A glass encoder disc with 2000 lines must turn with a motor shaft at 6000 rpm, true and at a fixed height, and this hub joins the two. Heights count from the rear face of the last bearing, whose inner ring is 12 to 17.1 mm across. The shaft goes on as a 7.99 mm stub to 5.5 mm, with an M3 thread in its end. The disc has a 12 mm bore, is 1 mm thick and must lie with its underside at 9.2 mm; it is centred by its track while the glue is wet. A closed circuit board begins at 11.5 mm, and no screw may touch it. Up to 3.5 mm the hub passes through a 17 mm hole; above that, a lamp's holder stands 10.8 mm from the axis. The air is dry, at up to 105 °C. Make 20,000 a year.

The lines are only about 0.05 mm apart, so bore, sleeve and disc seat are turned in one chucking from 6061 bar. Aluminium adds little inertia.

The hub's foot rests on the bearing's inner ring, and its length alone sets the disc's height. The bore is 6 mm deep and the stub 5.5 mm, so the stub cannot bottom first. With 0.01 mm of play on the diameter, the stub centres the hub.

A cap screw pulls on a 1.5 mm web. At 0.6 N m it gives about 0.6 / (0.2 x 0.003) = 1000 N, and friction under the foot drives the disc. The head sits in a 6.5 mm counterbore and ends 0.2 mm below the hub's rim, which is itself 0.8 mm below the board.

The sleeve is 15 mm across and clears the hole by 1 mm a side. A 19 mm flange supports the glass, inside the lamp's holder. The disc's seat is 11.8 mm, which leaves 0.1 mm a side to centre the track.

The model, in OpenSCAD:

```openscad
// Disc hub. Its screw draws it against the rear bearing's inner ring, which sets the disc's height.
//
// z counts from the motor's mounting face; the bearing's rear face, on which the foot rests, is at z = 77.5.

$fn = 96;

LEAD_IN = 0.3;
CLEAR_M3 = 3.4;
REAR_BEARING = [12, 28, 8, 17.1];  // 6001
REAR_BEARING_Z = 69.5;
STUB_D = 8;
DISC_BORE = 12;
DISC_T = 1;
DISC_PLAY = 0.1;
HUB_D = 15;
HUB_FLANGE_D = 19;
HUB_FLANGE_T = 1.5;
HUB_END_Z = 88.2;
HUB_WEB = 1.5;
HUB_SEAT_D = 6.5;
HUB_SEAT_Z = 85;  // the screw's head is sunk, under the closed board
DETECTOR_T = 0.9;
READ_GAP = 0.4;
ENCODER_BOARD_Z = 89;
DISC_Z = ENCODER_BOARD_Z - DETECTOR_T - READ_GAP - DISC_T;

REAR_SHOULDER_Z = REAR_BEARING_Z + REAR_BEARING[2];
DISC_SEAT_R = DISC_BORE / 2 - DISC_PLAY;

HUB_LINE = [
    [DISC_SEAT_R - LEAD_IN, HUB_END_Z],
    [DISC_SEAT_R, HUB_END_Z - LEAD_IN],
    [DISC_SEAT_R, DISC_Z],
    [HUB_FLANGE_D / 2, DISC_Z],
    [HUB_FLANGE_D / 2, DISC_Z - HUB_FLANGE_T],
    [HUB_D / 2, DISC_Z - HUB_FLANGE_T],
    [HUB_D / 2, REAR_SHOULDER_Z + LEAD_IN],
    [HUB_D / 2 - LEAD_IN, REAR_SHOULDER_Z]
];
HUB_BORE_LINE = [
    [STUB_D / 2 + LEAD_IN, REAR_SHOULDER_Z],
    [STUB_D / 2, REAR_SHOULDER_Z + LEAD_IN],
    [STUB_D / 2, HUB_SEAT_Z - HUB_WEB]
];

module hub() {
    rotate_extrude()
        polygon(concat(HUB_LINE, HUB_BORE_LINE, [
            [CLEAR_M3 / 2, HUB_SEAT_Z - HUB_WEB],
            [CLEAR_M3 / 2, HUB_SEAT_Z],
            [HUB_SEAT_D / 2, HUB_SEAT_Z],
            [HUB_SEAT_D / 2, HUB_END_Z]
        ]));
}

hub();
```
